Infrared sensors behind a robot's bumper look for walls. Each needs a holder that keeps the emitter's light from reaching the receiver directly.

1. The sensor board's face is the datum plane. Along the board, from one zero, lie its 2.5 mm fixing hole at -8.5, the emitter at -1 and the receiver at +4 mm. Both are at most 3.5 mm across and stand forward from the board. Their solder joints need 0.6 mm.
2. The bumper's inner wall is 9.05 to 9.2 mm ahead of the board, with a port on each optical axis.
3. Two bumper ribs stand on either side of the axes, about 6.9 mm apart. They start 2.6 mm ahead of the board.
4. The holder moves with the bumper and takes its knocks.
5. A robot has six: 300,000 a year.

Stray light decides the shape. Each sensor half gets its own 4 mm bore, 9 mm long, so the tubes end 0.05 to 0.2 mm short of the bumper's wall and little light can cross in front. The bores are 5 mm apart, which leaves a 1 mm web between them.

Both bores share one oval snout, 6.6 mm wide. It fits between the ribs, which centre it while it is bonded. The plate behind it is 2 mm thick and so stays clear of the ribs, which start at 2.6 mm. Slots 0.8 mm deep beside the bores make room for the solder joints.

A 4.6 mm boss with a 1.7 mm pilot hole takes one tapping screw, which clamps the board on the plate.

Black ABS blocks the light and bonds well. All openings run in one direction, so a plain two-part mould without slides makes it. At 300,000 a year that matters.

CAD program (build123d, mm):

```python
"""Wall housing."""

import functools
from math import acos, atan2, cos, degrees, dist, radians, sin
from build123d import *

def polar(r, angle, centre=(0, 0)):
    return (centre[0] + r * cos(radians(angle)), centre[1] + r * sin(radians(angle)))


DRAFT = 0.6
THIN = 2
SMALL_PILOT = 1.7
SMALL_BOSS = 4.6
WALL_TUBE = 9
CLIFF_SCREW = -8.5
CLIFF_BORES = (-1, 4)


def discs(d, *at):
    with BuildSketch() as s:
        with Locations(*(at or [(0, 0)])):
            Circle(d / 2)
    return s.sketch


def polygon(points, r=0):
    if sum(a[0] * b[1] - b[0] * a[1] for a, b in zip(points, [*points[1:], points[0]])) < 0:
        points = points[::-1]
    with BuildSketch() as s:
        Polygon(*points, align=None)
        if r:
            fillet(s.vertices(), r)
    return s.sketch


def rect(x0, x1, y0, y1, r=0):
    return polygon([(x0, y0), (x1, y0), (x1, y1), (x0, y1)], r)


def centred(w, h, at=(0, 0), r=0):
    return rect(at[0] - w / 2, at[0] + w / 2, at[1] - h / 2, at[1] + h / 2, r)


def outline(*steps):
    """A closed outline. A step is a corner, or a pair: a point on an arc and the arc's end."""
    edges, here = [], steps[0]
    for step in steps[1:]:
        arc = isinstance(step[0], tuple)
        edges.append(Edge.make_three_point_arc(here, *step) if arc else Edge.make_line(here, step))
        here = step[1] if arc else step
    if dist(here, steps[0]) > 1e-6:
        edges.append(Edge.make_line(here, steps[0]))
    face = Face(Wire(edges))
    return Sketch([face if face.normal_at().Z > 0 else -face])


def belt(*rounds):
    """The taut outline round circles (centre, radius), given anticlockwise."""
    ways = [degrees(atan2(b[1] - a[1], b[0] - a[0]) - acos((ra - rb) / dist(a, b))) for (a, ra), (b, rb) in zip(rounds, [*rounds[1:], rounds[0]])]
    steps = []
    for k, (centre, r) in enumerate(rounds):
        sweep = (ways[k] - ways[k - 1]) % 360
        steps += [polar(r, ways[k - 1], centre), (polar(r, ways[k - 1] + sweep / 2, centre), polar(r, ways[k], centre))]
    return outline(*steps)


def slot(a, b, d):
    return belt((a, d / 2), (b, d / 2))


def faces_of(sketch):
    return [face for part in (sketch if isinstance(sketch, list) else [sketch]) for face in part.faces()]


def drawn(sketch, z0, z1, draft=DRAFT):
    """Prisms from the sketch at z0 that narrow by the draft toward z1."""
    prisms = []
    for face in faces_of(sketch):
        prism = Solid.extrude(face if face.normal_at().Z > 0 else -face, (0, 0, z1 - z0))
        if draft:
            walls = [f for f in prism.faces() if abs(f.normal_at().Z) < 0.5]
            prism = prism.draft(walls, Plane((0, 0, 0), z_dir=(0, 0, z1 - z0)), draft)
        prisms.append(prism.moved(Pos(0, 0, z0)))
    return prisms


def pad(sketch, z0, z1, draft=DRAFT, on=Plane.XY, mode=Mode.ADD):
    add([on.location * prism for prism in drawn(sketch, z0, z1, draft)], mode=mode)


def pocket(sketch, z0, z1, draft=DRAFT, on=Plane.XY):
    pad(sketch, z0, z1, draft, on, Mode.SUBTRACT)


def pilots(d, at, mouth, floor):
    """Cored holes for tapping screws."""
    pocket(discs(d + 0.06 * (abs(floor - mouth) > 8), *at), mouth, floor, DRAFT * (abs(floor - mouth) > 3))


def piece(make):
    return functools.cache(make)


def cliff_snout(grow=0):
    return slot((CLIFF_BORES[0], 0), (CLIFF_BORES[1], 0), 6.6 + 2 * grow)


@piece
def make_wall_housing():
    """Two tubes keep a wall sensor's emitter from its phototransistor; the board lies on z = 0."""
    with BuildPart() as p:
        pad(rect(CLIFF_SCREW - 3, CLIFF_BORES[1] + 3.7, -4.5, 4.5, 2), 0, -THIN, 0)
        pad(cliff_snout(), -THIN, -WALL_TUBE)
        pad(discs(SMALL_BOSS, (CLIFF_SCREW, 0)), -THIN, -7)
        pocket(discs(4, *[(x, 0) for x in CLIFF_BORES]), 0, -WALL_TUBE)
        pocket([centred(2.6, 5.2, (x, 0), 1) for x in CLIFF_BORES], 0, -0.8, 0)  # room for the solder joints
        pilots(SMALL_PILOT, [(CLIFF_SCREW, 0)], 0, -7)
    return p.part


result = make_wall_housing()
```
